- Sits under the screw that holds a plastic steering arm on a servo's output shaft.
- Screw: M3 countersunk, 90 degrees, head 5.6 mm across. Its head must end level with the arm's top.
- Arm: glass-filled nylon, 12 mm wide and 2.5 thick. A pocket for the washer may be up to 10 across and 1.5 deep, centred on the screw.
- Load: the screw's clamping. The steering link also pulls sideways on the arm with up to 105 N and tries to tip it off the spline.
- It is in plain sight, in grit and damp.
- 20,000 a year.

A countersunk head straight in the nylon would act as a wedge and spread the arm. The washer takes the cone in metal and passes the clamping on through a flat face. At 7.2 mm across with a 3.6 bore, that face has 30.5 mm². The link pulls 4 mm above the middle of the spline and tips the arm over the shaft's edge, 2.6 mm from the axis. That adds at most about 105 x 4 / 2.6 = 160 N, or 5 MPa on the nylon.

It is 1.5 thick, the most that the pocket allows, and holds a countersink 6.3 across and 1.35 deep. One 5.6 across would take the head's cone but not the rim above it: a standard M3 head is up to 1.65 high, and its cone from 5.6 to 3 only 1.3, so the head could stand 0.35 proud of the arm. At 6.3 the rim sinks in too, and the head ends level. The 3.6 bore leaves 0.15 of straight wall below the countersink. The head's cone reaches up to 0.15 below the washer, and is 3.3 across where it leaves it. The arm's designer is therefore asked for a pocket 1.5 deep, with a 3.4 hole below it.

Aluminium 6061 is strong enough, turns well from bar, and can be anodised gold against damp and for looks. The upper outer edge is broken by 0.15, so that no burr stands beside the driver's fingers.

The part in CadQuery (millimetres):

```python
"""Horn washer."""

import cadquery as cq

EDGE_BREAK = 0.15
WASHER_D, WASHER_T, WASHER_BORE = 7.2, 1.5, 3.6
WASHER_SINK_D = 6.3  # wider than the 5.6 head, so that the rim above its cone sinks in too

washer = (
    cq.Workplane("XY")
    .circle(WASHER_D / 2)
    .extrude(WASHER_T)
    .faces(">Z")
    .edges()
    .chamfer(EDGE_BREAK)
    .faces(">Z")
    .workplane()
    .cskHole(WASHER_BORE, WASHER_SINK_D, 90)
)

result = washer
```
